The encoder battery of an industrial robot hangs on the back of a small steel cover, so that it can be changed without opening the connector panel. This part seals the joint between cover and panel.

- The panel has a window of 90 × 42 mm with 5 mm corners. The battery, 84 mm long over its lugs and 36 mm wide, passes through it.
- The cover is flat, 118 × 54 mm, centred on the window.
- Two M4 screws, 52 mm to each side of the window's centre on its long axis, pull the cover down. The joint should close to about 1.6 mm.
- Painted steel on both sides; indoor dust, some oil mist, 0 to 45 °C; IP40.
- It must survive being opened for each battery change.
- 300 a year.

Two screws and painted faces call for a soft flat seal that evens out small errors. Nitrile sheet resists the oil mist and suits the temperature. It is laser-cut, which needs no tool at 300 a year.

The sheet is 2 mm thick. Closed to 1.6 mm it is squeezed by 20%, enough for a dust seal. That is no light load for two screws: at 60 Shore A it takes at least 0.9 MPa, which over 2550 mm² is 2.3 kN, or 1.15 kN a screw, if the rubber can slide on the paint. Where dry paint holds it fast it can't spread, and the same squeeze takes about 11 kN, most of it on the wide ends. An M4 screw of class 8.8 can give about 4 kN, the two 8 kN, so at worst the joint stops near 1.7 mm, squeezed by 15%, which still keeps dust out. Between the screws the 5 mm cover bows by one or two tenths of a millimetre, so the middle of the long sides is squeezed less, but it stays shut, which is enough for IP40. Its outline follows the cover, 118 × 54 mm with 6 mm corners, so nothing sticks out. The opening matches the panel's 90 × 42 mm window and keeps the battery's way free.

That leaves a 6 mm land along the sides and 14 mm at the ends, where the two 4.5 mm screw holes sit in solid rubber. The screws also hold the gasket in place, so it needs no glue. Once they are out nothing ties it to the cover, and it may cling to the panel instead; at each battery change it is looked over and laid back in line with the screw holes before the cover is closed.

CAD program (CadQuery, mm):

```python
"""Battery gasket."""

import cadquery as cq

CLEAR = {3: 3.4, 4: 4.5, 5: 5.5, 6: 6.6, 8: 9, 10: 11, 12: 13.5, 16: 17.5, 20: 22}  # ISO 273, medium

GASKET_T = 2
BATTERY_COVER, BATTERY_WINDOW, BATTERY_COVER_BOLTS = (118, 54, 6), (90, 42, 5), [(-52, 0), (52, 0)]  # the pack comes out on the back of this cover


def prism(long, wide, corner, height):
    """A block with round upright corners, standing on z = 0."""
    return (
        cq.Workplane("XY")
        .rect(long, wide)
        .extrude(height)
        .edges("|Z")
        .fillet(corner)
    )


result = (
    prism(*BATTERY_COVER, GASKET_T)
    .cut(prism(*BATTERY_WINDOW, GASKET_T))
    .cut(cq.Workplane("XY").pushPoints(BATTERY_COVER_BOLTS).circle(CLEAR[4] / 2).extrude(GASKET_T))
)
```
